- Reinforcing bar is folded round this piece in a portable bender. One piece must serve two ranges: 16 to 20 mm bar (up to 23 mm over the ribs) and 22 to 28 mm bar (up to 32 mm).
- Datum: the axis of a fixed upright post, 35.8 mm across with an R4 root, and the flat pad at its foot.
- Two horns push the bar. At rest their fronts are 57 mm from the post's axis. They are 126 mm apart, and both legs of the bent bar must pass between them.
- The bar's underside lies 5 mm above the pad.
- A cap covers the post from 38 mm above the pad. Its key, 9.6 mm wide and square to the push, reaches down to 34.5 mm and must stop the piece turning.
- The user changes the range by hand, on dusty sites.
- Load: 107 kN along the push. Quantity: 3,000 a year.

An off-centre oval covers both ranges, because half a turn on the post changes the gap to the horns. Its two ends lie 23 and 32 mm from the post's axis. That leaves 57 - 23 = 34 mm for bar of 32 mm over the ribs, or 57 - 32 = 25 mm for 23 mm. So the oval is 55 mm long and sits 4.5 mm off centre.

It is 48 mm wide: with two bar legs, 48 + 2 × 32 = 112 mm passes the 126 mm jaw. The ends have a 22.5 mm radius, which is too tight for structural bar of every size here. It makes a 45 mm mandrel, 2.8 times 16 mm bar and 1.6 times 28 mm bar. Eurocode 2 (EN 1992-1-1) asks for at least 4 times up to 16 mm and 7 times above, so 64 mm for 16 mm bar and 196 mm for 28 mm. Bar bent so tightly can crack, and a larger oval cannot cure it, as even 20 mm bar needs 140 mm and the jaw is 126 mm wide. So the permitted uses must be settled before the piece is made, and the machine and its manual must forbid bending bar for structures under that code. The height of 37 mm reaches the top of the largest bar, at 5 + 32 mm.

Between its bevelled ends, the 36 mm bore leaves a wall of only about 4.8 mm at its thinnest. It is pressed onto the post with 107,000 / (36 × 32.5) = 91 N/mm² on average, so I use 42CrMo4, milled and hardened through. A 4 mm cone clears the post's root. A slot 10 mm wide and 3 mm deep takes the key either way round.

The model, in build123d:

```python
"""Die."""

import math
from build123d import *

POST_D = 36
ROOT_R = 4
DIE_L, DIE_W, DIE_END_R, DIE_H, DIE_OFFSET = 55, 48, 22.5, 37, 4.5
DIE_KEY_W = 10
DIE_KEY_H = 3


def outline(corners, plane=Plane.XY):
    """The face within corners (u, v) or (u, v, radius)."""
    points, ends, arcs = [Vector(c[0], c[1]) for c in corners], [], []
    for k, (corner, p) in enumerate(zip(corners, points)):
        radius = corner[2] if len(corner) > 2 else 0
        back, on = (points[k - 1] - p).normalized(), (points[(k + 1) % len(points)] - p).normalized()
        half = math.acos(max(-1, min(1, back.dot(on)))) / 2
        ends.append((p + back * (radius / math.tan(half)), p + on * (radius / math.tan(half))))
        arcs.append([Edge.make_three_point_arc(ends[k][0], p + (back + on).normalized() * (radius / math.sin(half) - radius), ends[k][1])] if radius else [])
    edges = [e for k in range(len(points)) for e in (*arcs[k], Edge.make_line(ends[k][1], ends[(k + 1) % len(points)][0]))]
    face = Face(Wire(edges))
    return plane * (face if face.normal_at().Z > 0 else -face)


def turn_z(profile, mode=Mode.ADD):
    """Revolves a half section (r, z) about z."""
    revolve(outline(profile, Plane.XZ), Axis.Z, mode=mode)


def to_axis(profile, bore_d=0):
    """The half section between a turned profile and the axis, or a plain bore."""
    return [(bore_d / 2, profile[0][1]), *profile, (bore_d / 2, profile[-1][1])]


def slab(x0, x1, y0, y1, z0, z1, mode=Mode.ADD):
    add(Solid.make_box(x1 - x0, y1 - y0, z1 - z0, Plane((x0, y0, z0))), mode=mode)


def die_oval():
    """The die's four arcs, anticlockwise: start, middle and end of each."""
    a, b, reach = DIE_W / 2, DIE_L / 2, DIE_L / 2 - DIE_END_R
    behind = (reach ** 2 - (a - DIE_END_R) ** 2) / (2 * (a - DIE_END_R))  # a flank's centre lies so far beyond the middle
    x, y, _ = Vector(0, reach) + Vector(behind, reach).normalized() * DIE_END_R
    points = [(u, v - DIE_OFFSET) for u, v in ((x, -y), (a, 0), (x, y), (0, b), (-x, y), (-a, 0), (-x, -y), (0, -b), (x, -y))]
    return [points[k:k + 3] for k in (0, 2, 4, 6)]


r = POST_D / 2
with BuildPart() as die:
    with BuildSketch():
        with BuildLine():
            for arc in die_oval():
                ThreePointArc(*arc)
        make_face()
    extrude(amount=DIE_H)
    chamfer(die.edges().filter_by(GeomType.CIRCLE), 0.5)
    turn_z(to_axis([(r + ROOT_R, 0), (r, ROOT_R), (r, DIE_H - 0.5), (r + 0.5, DIE_H)]), Mode.SUBTRACT)
    slab(-DIE_W, DIE_W, -DIE_KEY_W / 2, DIE_KEY_W / 2, DIE_H - DIE_KEY_H, DIE_H, Mode.SUBTRACT)

result = die.part
```
